Inside a prosthetic finger, one flat link takes the push of the drive rod and bends the middle joint. Two go into each hand, so 60 a year.

Positions are x (to the tip) and z (to the back) from the knuckle's axis, with the finger straight:

- Pivot on a lever: x −4.5, z −4.6, on a brass bush 2.97 mm across and 1.7 mm long.
- Drive rod: x −11.4, z 5.2, on a rivet with a 2 mm shank, set flush on the far side.
- Middle segment: x 41, z 5.8, on a hardened 2 mm pin.

A 3.5 mm bush lies on the knuckle's axis itself, in the link's plane. As the finger closes, the link turns by up to 118° about the lever's pivot and must pass round this bush. It runs in slits 2.0 to 2.2 mm wide.

A stalled drive pushes the rod with 144 N, nearly along x. Sweat gets in, and the pivots are greased once.

The knuckle's bush stands in the way, so the tail cannot run straight from pivot to rod. It becomes a hook with a curved slot, centred on the lever's pivot. The slot is 4 mm wide, which leaves 0.25 mm round the bush, and runs 5° past the 118° at the straight finger's end.

The 144 N bends that hook. It is 4.7 mm wide behind the slot; the stress is estimated at 570 MPa, still to be tested. Soft stainless would yield, so the link is cut from hard-rolled 301 strip, at 1,000 MPa or more. A laser cuts the outline without a tool, then the eyes are finished in a jig.

At 1.5 mm thick it leaves at least 0.25 mm on each side in the slits. From the hook the bar crosses from the palm side to the back, and narrows from 4.7 to 3.2 mm where no hook weakens it.

The holes are 3.0 mm for the bush, 2.05 mm for the running pin and 2.0 mm for the rivet, countersunk 0.4 mm so that its end lies flush.

The model, in CadQuery:

```python
"""Standard crossed link."""

import math
from itertools import pairwise
import cadquery as cq

OVER_TRAVEL = 2.5  # from the end of a range to the shoulder that takes a knock
PIN = 2
PIN_PLAY = 0.05
FIRST_LENGTH = {"index": 46, "middle": 54, "ring": 46, "little": 35}
LINK_FOOT, LINK_TAIL, LINK_HEAD = (-4.5, -4.6), (-11.4, 5.2), (-5, 5.8)
LINK_THICK, LINK_WIDTH, PIN_EYE_D, BUSH_EYE_D = 1.5, 3.2, 4.8, 5.6
HOOK_WIDTH, HOOK_SWEEP, HOOK_PLAY, LINK_KNEE, LINK_BEND = 4.7, 118, 0.25, (2, -4.2), (-14, 4.7)
RIVET_SINK = 0.4
BUSH_EYE = 3
KNUCKLE_BUSH = 3.5
PIN_RUN = PIN + PIN_PLAY


def plus(p, q):
    return (p[0] + q[0], p[1] + q[1])


def turned(p, angle):
    c, s = math.cos(math.radians(angle)), math.sin(math.radians(angle))
    return (p[0] * c + p[1] * s, p[1] * c - p[0] * s)


def heading(p, q=(0, 0)):
    """The angle that turns +x toward p, seen from q."""
    return -math.degrees(math.atan2(p[1] - q[1], p[0] - q[0]))


def rim(centre, radius, angle):
    return plus(centre, turned((radius, 0), angle))


def hull(*circles):
    """The taut outline round circles (centre, radius), which are listed clockwise."""
    outs = [
        heading(q, p) - math.degrees(math.acos((r - s) / math.dist(p, q)))
        for (p, r), (q, s) in pairwise([*circles, circles[0]])
    ]
    outline = cq.Workplane("XZ").moveTo(*rim(*circles[0], outs[0]))
    for (p, r), start, end in zip([*circles[1:], circles[0]], outs, [*outs[1:], outs[0]]):
        middle = start + (end - start) % 360 / 2
        outline = outline.lineTo(*rim(p, r, start)).threePointArc(rim(p, r, middle), rim(p, r, end))
    return outline.close()


def make_crossed_link(length):  # its hooked tail reaches round the knuckle's bush
    head, bend = plus((length, 0), LINK_HEAD), plus((length, 0), LINK_BEND)
    way = KNUCKLE_BUSH + 2 * HOOK_PLAY
    throat = plus(LINK_FOOT, turned(turned(LINK_FOOT, 180), -HOOK_SWEEP))

    link = hull(
        (throat, way / 2 + HOOK_WIDTH), (LINK_TAIL, PIN_EYE_D / 2), (LINK_FOOT, BUSH_EYE_D / 2)
    ).extrude(LINK_THICK / 2, both=True)
    for ends in pairwise([(LINK_FOOT, BUSH_EYE_D / 2), (LINK_KNEE, HOOK_WIDTH / 2), (bend, LINK_WIDTH / 2), (head, LINK_WIDTH / 2)]):
        link = link.union(hull(*ends).extrude(LINK_THICK / 2, both=True))
    link = link.union(
        cq.Workplane("XZ").moveTo(*head).circle(PIN_EYE_D / 2).extrude(LINK_THICK / 2, both=True)
    )

    swing = math.hypot(*LINK_FOOT)
    inner, outer = swing - way / 2, swing + way / 2
    start = heading((0, 0), LINK_FOOT) + 2 * OVER_TRAVEL
    end = heading((0, 0), LINK_FOOT) - HOOK_SWEEP
    middle = (start + end) / 2
    slot = (
        cq.Workplane("XZ")
        .moveTo(*rim(LINK_FOOT, outer, start))
        .threePointArc(rim(LINK_FOOT, outer, middle), rim(LINK_FOOT, outer, end))
        .threePointArc(rim(throat, way / 2, end - 90), rim(LINK_FOOT, inner, end))
        .threePointArc(rim(LINK_FOOT, inner, middle), rim(LINK_FOOT, inner, start))
        .threePointArc(
            rim(rim(LINK_FOOT, swing, start), way / 2, start + 90), rim(LINK_FOOT, outer, start)
        )
        .close()
        .extrude(LINK_THICK, both=True)
    )

    return (
        link.cut(slot)
        .copyWorkplane(cq.Workplane("XZ", origin=(0, -LINK_THICK / 2, 0)))
        .pushPoints([LINK_TAIL])
        .cskHole(PIN, PIN + 2 * RIVET_SINK, 90)
        .pushPoints([LINK_FOOT])
        .hole(BUSH_EYE)
        .pushPoints([head])
        .hole(PIN_RUN)
    )


result = make_crossed_link(FIRST_LENGTH["index"])
```
